- Closes the end of a spray pipe carrying mains water at up to 4 bar. It must come out again so that the pipe can be flushed.
- Datum: the pipe's end face, measured inward.
- Pipe: aluminium, 20 outside. Bore 18.2 to a depth of 8, a cone to 17.3 at 9.5, then a smooth 17.3 seat to 18.
- A 3.2 cross hole goes through both walls at 5.
- A locking screw's tip comes through the wall at 3.7 and reaches to 9.0 from the axis.
- The pipe's end sits in a 20.5 socket, with 2.3 free beyond the end face.
- Outdoors, wet. 200 a year.

Water pushes on the plug with 0.4 MPa × 235 mm² = 94 N. A 3 mm spring pin through pipe and plug at 5 mm holds that, and it lies outside the seal, so its holes cannot leak.

The seal is a 14.5 × 1.5 O-ring in a 14.9 groove, 12 to 14 mm in. Against the 17.3 seat it is squeezed by 20%. On its way in it passes the cross holes loosely in the wider mouth, and only the cone presses it together.

The body is 17.24 across, which also stays 0.4 mm clear of the locking screw's tip. A short 18.1 step centres it in the mouth. The head, 19.5 × 2, stops against the pipe's end and leaves 0.3 mm in the socket.

It is turned from 6061-T6, the pipe being aluminium too, then drilled, tumbled and anodised.

The part in OpenSCAD (millimetres):

```openscad
// Pipe plug.

$fn = 96;
eps = 0.01;

// from the pipe's end: a pin, outside the seal, holds the plug against the water
PLUG_PIN = 5;
PLUG_GROOVE = 13;
PLUG_L = 17;
MOUTH_R = 9.1;
PLUG_SEAT_R = 8.65;
PLUG_GROOVE_R = 7.45;
PLUG_STEP_R = MOUTH_R - 0.05;
PLUG_R = PLUG_SEAT_R - 0.03;
PIN_D = 3;
GROOVE_W = 2;

// The half section of a turned piece, to be revolved about z.
module half_section() {
    difference() {
        polygon([
            [0, -2], [9.75, -2], [9.75, 0],
            [PLUG_STEP_R, 0], [PLUG_STEP_R, 1.5],
            [PLUG_R, 2], [PLUG_R, PLUG_L - 0.5],
            [PLUG_R - 0.5, PLUG_L], [0, PLUG_L]
        ]);
        translate([PLUG_GROOVE_R, PLUG_GROOVE - GROOVE_W / 2])
            square([PLUG_R - PLUG_GROOVE_R + eps, GROOVE_W]);
    }
}

difference() {
    rotate_extrude() half_section();
    translate([0, 0, PLUG_PIN])
        rotate([0, 90, 0])
            cylinder(d = PIN_D, h = 2 * (PLUG_R + eps), center = true);
}
```
